This is the inner half of a drone's spray boom, a straight member between two metal sockets that keep it for life. Distances run outward from the bottom of the inner socket. That socket covers 0 to 28 mm, the outer one 230 to 256 mm, and both are bored 16 mm. The inner one is blind; the outer one has a 14 mm hole through its bottom to the boom's fold, which isn't sealed. A nozzle clamp with a 15.95 mm bore, 14 mm wide, grips it at 94 mm and must be free to slide on and turn before it is tightened.

The clamp and nozzle weigh 0.1 kg. What hangs on the outer socket weighs 0.2 kg with its centre at 450 mm. Allow five times those weights for a hard landing. The spray hose runs outside. It is wet with chemical all day. We need 400 a year.

A round tube suits the bores and lets the nozzle be turned to its angle. Stock of 15.875 mm leaves 0.06 mm all round in the sockets, a good film for epoxy, and still slides through the clamp. So the piece is sawn to 256 mm and deburred, with no holes in its wall to weaken it or let liquid in. Its outer end has a plug: left open, it would let chemical in through the outer socket's 14 mm hole, to collect at the blind inner end. The plug is turned from 6061, 13.8 mm across and 8 mm long, and set in epoxy flush with the outer end before the sockets go on. Nylon would swell in the wet and could work its epoxy loose. A 2 mm hole through the plug lets the air out as the tube goes into the blind socket. Once both sockets' epoxy is hard, that hole is filled with epoxy too, through the outer socket's 14 mm hole.

The worst place is the mouth of the inner socket. In a hard landing the outer parts put 10 N at 422 mm there and the nozzle 5 N at 66 mm, together 4.5 N m. With a 0.9 mm wall that makes about 30 MPa, well under what 6061 bears. The strength would allow a thinner wall, but the clamp squeezes the tube and people take hold of it, so I keep 0.9 mm against dents. The tube weighs 29 g and the plug 3 g. Both are anodised before they are joined, since the nozzles wet them all day.

CAD program (OpenSCAD, mm):

```openscad
// Inner boom.

$fn = 96;

BOOM_D = 15.875;
BOOM_WALL = 0.9;
BOOM_SEAT = 28;
BOOM_FOLD = 286;
KNUCKLE_STOP = 2;
PLUG_L = 8;
PLUG_VENT = 2;  // lets the air out of the blind socket, and is filled with epoxy last

INNER_BOOM_L = BOOM_FOLD - KNUCKLE_STOP - BOOM_SEAT;
eps = 0.01;

// The plug is 13.8 across; it is drawn with its epoxy, which fills the bore round it.
module inner_boom() {
    difference() {
        cylinder(d = BOOM_D, h = INNER_BOOM_L);
        translate([0, 0, -eps])
            cylinder(r = BOOM_D / 2 - BOOM_WALL, h = INNER_BOOM_L - PLUG_L + eps);
        translate([0, 0, INNER_BOOM_L - PLUG_L - eps])
            cylinder(d = PLUG_VENT, h = PLUG_L + 2 * eps);
    }
}

inner_boom();
```
